The plastic caps on a robot arm's large joints are held by three screws in open wells. Rain would collect there and creep past the threads, so each cap has a sunken face for a cover.

- Sunken face: a rounded square, |x|^2.9 + |y|^2.9 = 37^2.9 in mm, 2 mm deep, with sides that slope outward.
- Three wells, 6.3 mm wide, on a 66 mm circle at 60°, 180° and 300°.
- It must lie below the cap's rim, where canes can't lift it.
- A mechanic removes it to reach the screws and fits a new one.
- Outdoors, sun and drizzle.
- Four on each arm: 4,000 a year, plus spares.

The cover is thrown away at each service, so it should be cheap and need no fixings. Self-adhesive polycarbonate film does that, and a steel-rule die cuts it in one stroke.

It follows the sunken face with 0.2 mm to spare at the flats, 36.8 mm from the centre, so it drops in without trimming. At 0.5 mm thick it lies 1.5 mm below the rim, and it is stiff enough to bridge the 6.3 mm wells.

The tight spot is the well at 180°. It reaches 36.1 mm from the centre, which leaves a glued edge of only 0.7 mm there. The plate must be centred with care and pressed down well on that side.

The model, in build123d:

```python
"""Large face plate."""

import math
from types import SimpleNamespace
from build123d import *

LARGE = SimpleNamespace(
    name="Large", dia=118, wall=4.5, link_wall=4.5, neck_d=116, neck_z=64, neck=80, blend=4, seam=107, slant=20, top=150,
    cap_r=53, cap_n=2.7, recess_r=37, recess_n=2.9,
    socket=106, spigot=10, socket_depth=13, band=9, seam_screw=3, seam_length=10, seam_count=16, seam_at=5,
    end_bore=111, collar=109, web_recess=86, shelf=46, shelf_t=10,
    # strain-wave reducer, size 25
    gear_d=110, gear_circle=102, gear_holes=12, gear_screw=4, ring_z=15, hat_z=34, gear_end=37, hat_pilot=88,
    spline_d=85, spline_end=12, spline_circle=77, spline_holes=16, cup_d=63, race_d=86, hub_end=18,
    module_length=30, mount_length=40, output_length=12,
    # frameless motor and its shaft
    case_d=86, stator_d=76, stator_bore=46, stack=(50, 76), winding=5, wall_z=83, lead_hole=9,
    bearing=(30, 42, 7), bearing_z=39, seal=(40, 5), hub_d=48, shaft_end=28, flats=26.5, shaft_bore=24, rotor_seat=33,
    # the front bearing's two snap rings: their thickness, and the outside and inside of the one in the plate and the one on the shaft
    snap_t=1.5, plate_ring=(43.2, 38.6), shaft_ring=(33.6, 29),
    # brake, encoders and board; the circlip is DIN 471: its groove, thickness and outside
    clutch_d=36, circlip=(26.6, 1.5, 33), ring_seat=26, brake_r=28.5, tube=(22, 17), steady=(20, 27, 4), ring_d=44.5, track_r=18.5, read_gap=1.5,
    pillar_r=33, top_pillar=15, tab=13, board_d=98, board_flat=42,
    bus_plug=(31, 13), motor_plug=37, brake_plug=(42, 148), amps=10.5, bus_amps=4.5)
SMALL = SimpleNamespace(
    name="Small", dia=84, wall=4, link_wall=3.5, neck_d=82, neck_z=52, neck=58, blend=8, seam=90, slant=26, top=130,
    cap_r=38.5, cap_n=2, recess_r=29.2, recess_n=2,
    socket=73, spigot=8, socket_depth=11, band=7.5, seam_screw=2.5, seam_length=8, seam_count=8, seam_at=4,
    end_bore=78, collar=76, web_recess=52, shelf=33, shelf_t=10,
    # strain-wave reducer, size 14
    gear_d=70, gear_circle=64, gear_holes=8, gear_screw=3, ring_z=12.5, hat_z=22, gear_end=25, hat_pilot=56,
    spline_d=50, spline_end=10, spline_circle=44, spline_holes=8, cup_d=36, race_d=50, hub_end=14,
    module_length=20, mount_length=30, output_length=12,
    # frameless motor and its shaft
    case_d=57, stator_d=50, stator_bore=30, stack=(36, 52), winding=4, wall_z=58, lead_hole=7,
    bearing=(17, 26, 5), bearing_z=26, seal=(25, 4), hub_d=31, shaft_end=16, flats=15, shaft_bore=13, rotor_seat=19.5,
    snap_t=1.2, plate_ring=(26.8, 23.3), shaft_ring=(19.6, 16.2),
    # brake, encoders and board
    clutch_d=21, circlip=(15.2, 1, 19.6), ring_seat=15, brake_r=21, tube=(12, 10), steady=(12, 18, 4), ring_d=29, track_r=11.25, read_gap=1.25,
    pillar_r=25.5, top_pillar=20, tab=15, board_d=66, board_flat=29,
    bus_plug=(22, 10.5), motor_plug=25.5, brake_plug=(27.5, 157), amps=3, bus_amps=2)
PLATE_T = 3
REAR_WALL = 9
PLATE_LIP = 2.5
LOW_PILLAR = 15
MID_PILLAR = 10
BOARD_T = 1.6
MOTOR_RING_T = 2.5
CARRIER_T = 5
STEADY_OUT = 0.5
STAR_GAP = 0.5
STAR_T = 2
WASHER_T, LINING_T, CLUTCH_SPRING = 1, 0.5, 2.5  # the star lies between two keyed washers with friction linings, and slips if the pin drops at speed
SHIM_T = 0.5
BADGE_T = 0.5
for j in (LARGE, SMALL):
    j.plate_end = j.gear_end + PLATE_T
    j.seal_z = j.bearing_z - PLATE_LIP - j.seal[1]
    j.bearing_end = j.bearing_z + j.bearing[2]
    j.rear = j.wall_z + REAR_WALL
    j.board = j.rear + LOW_PILLAR
    j.star = j.rear + STAR_GAP
    j.clutch_start = j.star - LINING_T - WASHER_T
    j.clutch_end = j.star + STAR_T + LINING_T + WASHER_T + CLUTCH_SPRING
    j.groove = j.clutch_end + SHIM_T
    j.motor_ring = j.board - j.read_gap - MOTOR_RING_T
    j.carrier = j.board + BOARD_T + MID_PILLAR
    j.tube_end = j.carrier - STEADY_OUT + j.steady[2]
    j.bracket = j.carrier + CARRIER_T
    j.lip = j.bearing[1] - 3.5  # a housing's shoulder, which touches the outer ring only
    j.lead_z = j.stack[1] + j.winding / 2
    j.gear_angles = [360 * (k + 0.5) / j.gear_holes for k in range(j.gear_holes)]
    j.module_angles = j.gear_angles[1::4]  # these screws hold the drive module together
    j.mount_angles = [a for a in j.gear_angles if a not in j.module_angles]  # and these hold it in its housing
    j.spline_angles = [360 * (k + 0.5) / j.spline_holes for k in range(j.spline_holes)]
UP = (Align.CENTER, Align.CENTER, Align.MIN)


def polar(r, angle):
    return r * math.cos(math.radians(angle)), r * math.sin(math.radians(angle))


def squircle_reach(r, n, angle):
    return r / sum(abs(v) ** n for v in polar(1, angle)) ** (1 / n)


def squircle(r, n, z=0, slant=0):
    """A rounded square, r to its flats; n = 2 gives a circle. With slant, its plane rises along x."""
    points = []
    for angle in range(0, 360, 15):
        x, y = polar(-squircle_reach(r, n, angle), angle)
        points.append(Vector(x, y, z + x * math.tan(math.radians(slant))))
    return Face(Wire([Edge.make_spline(points, periodic=True, parameters=list(range(25)))]))


j = LARGE
hole = 0

with BuildPart() as plate:
    if j.recess_n == 2:
        Cylinder(j.recess_r - 0.2, BADGE_T, align=UP)
    else:
        extrude(squircle(j.recess_r - 0.2, j.recess_n), BADGE_T)
    if hole:
        Hole(hole / 2)

result = plate.part
```
